Our three-pole contactor needs a front cover that keeps 12 mm fingers off the terminals and arc gas from the front, lets a screwdriver in, and gives a later clip-on contact block something to hold. We build 100,000 a year and want no loose fasteners.

Datum: the housing's front face. x runs from the centre along the cables, y from the middle pole.

- Main screws: heads 7.5 mm, x ±27.3, y 0 and ±14.3, 3.8 mm down.
- Auxiliary screws: heads 5.6 mm, x ±21.2, y 26.3. Stripped 1.8 mm wires enter from the ends, at x ±25.1, through openings 7 mm wide.
- Carrier head: 9 x 11.1 mm, central, 10 mm proud; a fingertip presses it in 6 mm.
- Position flag: 4 x 3 mm, y 11.4 to 14.4.
- Arc chambers: x 6.2 to 13.7, 11.9 mm wide, at each pole. Loose plates end 3.3 mm down.
- Ledges facing down: 7.8 mm deep, x ±15.7, y ±14.3, beside wells 2.5 mm long.
- Notches in the front edges of both long walls: x -22.5 to 22.5, 2.5 mm deep, from y -21.7 and 28.7 outward.

Four hooks hold the cover on the housing's ledges, so it needs no screws. Each is 1.1 mm thick and bends 0.7 mm over 8 mm: 1.5 x 1.1 x 0.7 / 8² = 1.8% strain, which suits unfilled PA6. A slit above each lets the mould form it without a slide, and a blade free it.

The plate is 1.7 mm thick. Its main holes are 7.8 mm and the auxiliary ones 7.2 mm: room for a driver, none for a finger. At the auxiliary ends a skirt with a central tooth leaves two lanes about 2 mm wide for stripped wire.

Six hollow plugs reach 3 mm into the arc chambers, against gas, and shut the loose plates in.

For the contact block there are guides with undercuts 2.7 mm high, formed by slides in the injection mould. They leave a 13 mm gap for the fingertip that presses the carrier; its fit is to be tested.

The model, in CadQuery:

```python
"""Cover. The housing's front face lies at z = 87.8 and the middle pole at y = -1.3; +z points out of the front, and the supply end is -x."""

from math import radians, tan
import cadquery as cq

DRAFT = 0.5
ENDS = (1, -1)
PLAY = 0.2
NEAR_Y = -25.6
FAR_Y = 30.4
TOP_Z = 87.8
MID_Y, PITCH, AUX_Y = -1.3, 14.3, 25
POLES = [MID_Y + i * PITCH for i in (-1, 0, 1)]
AUX_X = 25.1
NOTCH_X = 22.5
NOTCH_Z = 85.3
AUX_CHAMBER = 3.5
TERMINAL_X, AUX_TERMINAL_X = 27.3, 21.2
END_WALL_X = 14.9
BAR_Z = 80
PLUG_Z = 84.8
ARC_X = (6.35, 13.6)
ARC_HALF = 5.85
TOWER_X = 4.5
TOWER_HALF = 5.55
FLAG_X = 2
FLAG_Y = (10.1, 13.1)
COVER_Z, RIM_Z, GUIDE_Z = 89.5, 92, (94.7, 97)
COVER_X, COVER_Y, COVER_AUX_X, HOLE_D, AUX_HOLE_D = 35.3, (-25.2, 20.7), 26.8, 7.8, 7.2
GUIDE_X, GUIDES = (6.5, 16), ((-1, 4.5, 8.8), (1, 7, 10.3))  # end, where the stem begins and how far the cap reaches, both from the middle
SNAP_X, SNAP_HALF, SNAP_WINDOW, CATCH_Z, COLLAR_Z = 15.8, 1.9, 2.4, BAR_Z - 0.15, 84.5
AUX_SKIRT_Z, AUX_TOOTH = (67, 73.5, 78.2), 1.3


def lean(height):
    return height * tan(radians(DRAFT))


def about(middle, half):
    return middle - half, middle + half


def times(sign, sizes):
    return tuple(sign * v for v in sizes)


def wedge(x, y, z, draft=(1, 1)):
    """A drafted box. Its section holds at z[0], and narrows toward z[1] (widens, where draft is -1)."""
    wide, high, tall = (abs(b - a) for a, b in (x, y, z))
    u, v = (d * lean(tall) for d in draft)
    plane = cq.Plane(
        origin=(sum(x) / 2, sum(y) / 2, z[0]),
        xDir=(1, 0, 0),
        normal=(0, -1 if z[1] > z[0] else 1, 0),
    )
    return cq.Workplane(plane).wedge(
        wide, tall, high, u, v, wide - u, high - v, centered=(True, False, True), combine=False
    )


def prism(corners, y, half):
    """Extrudes an XZ outline to both sides of y."""
    return cq.Workplane("XZ", origin=(0, y + half, 0)).polyline(corners).close().extrude(2 * half)


def pin(x, y, z, d):
    """A drafted boss or cored hole, d across at z[0]."""
    height = abs(z[1] - z[0])
    return cq.Solid.makeCone(
        d / 2, d / 2 - lean(height), height, cq.Vector(x, y, z[0]), cq.Vector(0, 0, 1 if z[1] > z[0] else -1)
    )


def both_x(half):
    return [*half, *((-x, y) for x, y in reversed(half))]


near, far = COVER_Y
aux_end = (
    cq.Workplane("XY", origin=(0, 0, TOP_Z))
    .box(2 * COVER_AUX_X, FAR_Y, COVER_Z - TOP_Z, centered=(True, False, False))
    .edges("|Z and >Y")
    .fillet(1.5)
)
cover = (
    cq.Workplane("XY", origin=(0, near, TOP_Z))
    .box(2 * COVER_X, far - near, COVER_Z - TOP_Z, centered=(True, False, False))
    .edges("|Z and <Y")
    .fillet(2)
    .edges("|Z and >Y")
    .fillet(1.5)
    .union(aux_end)
    .faces(">Z")
    .edges()
    .fillet(0.8)
)

# raised tray for an add-on block
rim = [(13.3, NEAR_Y + 0.1), (13.3, POLES[0] - 2.8), (11.9, POLES[0] - 2.8), (11.9, POLES[0] + SNAP_WINDOW), (16.8, POLES[0] + SNAP_WINDOW), (16.8, far - 0.9), (13.3, far - 0.9), (13.3, FAR_Y)]
tray = cq.Workplane("XY", origin=(0, 0, TOP_Z)).polyline(both_x(rim)).close().extrude(RIM_Z - TOP_Z)
cover = cover.union(tray).faces(">Z").edges("<Y").fillet(1.5)
floor = [(11, -22), (11, -17), (GUIDE_X[0], -14.4), (GUIDE_X[0], 13.3), (11, 17.5), (11, 28)]
cover = cover.cut(cq.Workplane("XY", origin=(0, 0, COVER_Z)).polyline(both_x(floor)).close().extrude(RIM_Z - COVER_Z))

# guides: two rails and a catch at the supply end, a frame with a ramp at the load end
for s, stem, cap in GUIDES:
    for side in ENDS:
        cover = cover.union(wedge(times(s, GUIDE_X), (MID_Y + side * stem, MID_Y + side * (stem + 1.6)), (RIM_Z, GUIDE_Z[0]), draft=(0, 0)))
        cover = cover.union(wedge(times(s, GUIDE_X), (MID_Y + side * stem, MID_Y + side * cap), GUIDE_Z, draft=(0, 0)))
ramp = [(GUIDE_X[0], RIM_Z), (GUIDE_X[0], GUIDE_Z[1]), (GUIDE_X[0] + 1.3, GUIDE_Z[1]), (GUIDE_X[0] + 1.3, 94.5), (GUIDE_X[1], RIM_Z)]
cover = cover.union(prism(ramp, MID_Y, 7))
cover = cover.cut(wedge((-13.6, -GUIDE_X[0] + 1), about(MID_Y, 4.5), (COVER_Z, RIM_Z), draft=(0, 0)))
cover = cover.union(prism([(-19.5, COVER_Z), (-16.8, RIM_Z), (-16, RIM_Z), (-16, COVER_Z)], MID_Y, 2.7))

# a hollow plug laps the walls of each arc chamber and shuts its arc plate in
for s in ENDS:
    for y in POLES:
        cover = cover.union(wedge(times(s, ARC_X), about(y, ARC_HALF), (TOP_Z, PLUG_Z)))
        cover = cover.cut(wedge(times(s, (ARC_X[0] + 1.2, ARC_X[1] - 1.2)), about(y, ARC_HALF - 1.2), (PLUG_Z, RIM_Z - 0.4 if (s, y) == (1, MID_Y) else TOP_Z)))
    for side in ENDS:  # the thick parts are cored between the plugs
        cover = cover.cut(wedge(times(s, (GUIDE_X[0] + 1.5, GUIDE_X[1] - 0.7)), about(MID_Y + side * PITCH / 2, 1.1), (TOP_Z, RIM_Z - 1.6)))

# opening for the head and the flag
cover = cover.cut(wedge(about(0, TOWER_X + 0.4), about(MID_Y, TOWER_HALF + 0.4), (TOP_Z, COVER_Z), draft=(-1, -1)))
cover = cover.cut(wedge(about(0, FLAG_X + 0.4), (MID_Y - 8, FLAG_Y[1] + 0.4), (TOP_Z, COVER_Z), draft=(-1, -1)))

# tabs in the housing's notches
cover = cover.union(wedge(about(0, NOTCH_X - PLAY), (NEAR_Y + 0.1, NEAR_Y + 2.1), (COVER_Z - 0.4, NOTCH_Z + 0.1), draft=(1, 0)))
cover = cover.union(wedge(about(0, NOTCH_X - PLAY), (FAR_Y - 1.4, FAR_Y), (TOP_Z, NOTCH_Z + 0.1)))

for s in ENDS:
    for y in POLES:
        cover = cover.union(pin(s * TERMINAL_X, y, (TOP_Z, COLLAR_Z), HOLE_D + 2.6))
        cover = cover.cut(pin(s * TERMINAL_X, y, (COVER_Z, COLLAR_Z), HOLE_D))
    cover = cover.cut(pin(s * AUX_TERMINAL_X, AUX_Y, (COVER_Z, TOP_Z), AUX_HOLE_D))
    skirt_x = times(s, (AUX_X + PLAY, COVER_AUX_X))
    cover = cover.union(wedge(skirt_x, (AUX_Y - AUX_CHAMBER + PLAY, FAR_Y - 1.4), (TOP_Z, AUX_SKIRT_Z[2])))  # skirt of the auxiliary terminal
    for half, z in ((AUX_CHAMBER - 0.4, AUX_SKIRT_Z[1]), (AUX_TOOTH + 0.1, AUX_SKIRT_Z[0])):  # its tooth leaves two lanes, too narrow for a finger
        cover = cover.union(wedge(skirt_x, about(AUX_Y, half), (TOP_Z, z)))
    for y in POLES[::2]:  # snap hooks, each under a slit in the floor of its socket
        hook = [(SNAP_X + 0.1, TOP_Z), (SNAP_X, CATCH_Z), (SNAP_X - 0.8, CATCH_Z), (SNAP_X - 0.8, CATCH_Z - 0.5), (SNAP_X + 0.2, CATCH_Z - 2.8), (SNAP_X + 0.9, CATCH_Z - 2.8), (SNAP_X + 1.2, TOP_Z)]
        cover = cover.union(prism([(s * x, z) for x, z in hook], y, SNAP_HALF))
        cover = cover.cut(wedge(times(s, (11.9, SNAP_X + 0.1)), about(y, SNAP_WINDOW), (COVER_Z, RIM_Z), draft=(-1, -1)))
        cover = cover.cut(wedge(times(s, (END_WALL_X - 0.6, SNAP_X + 0.1)), about(y, SNAP_WINDOW), (TOP_Z, COVER_Z), draft=(0, 0)))

result = cover
```
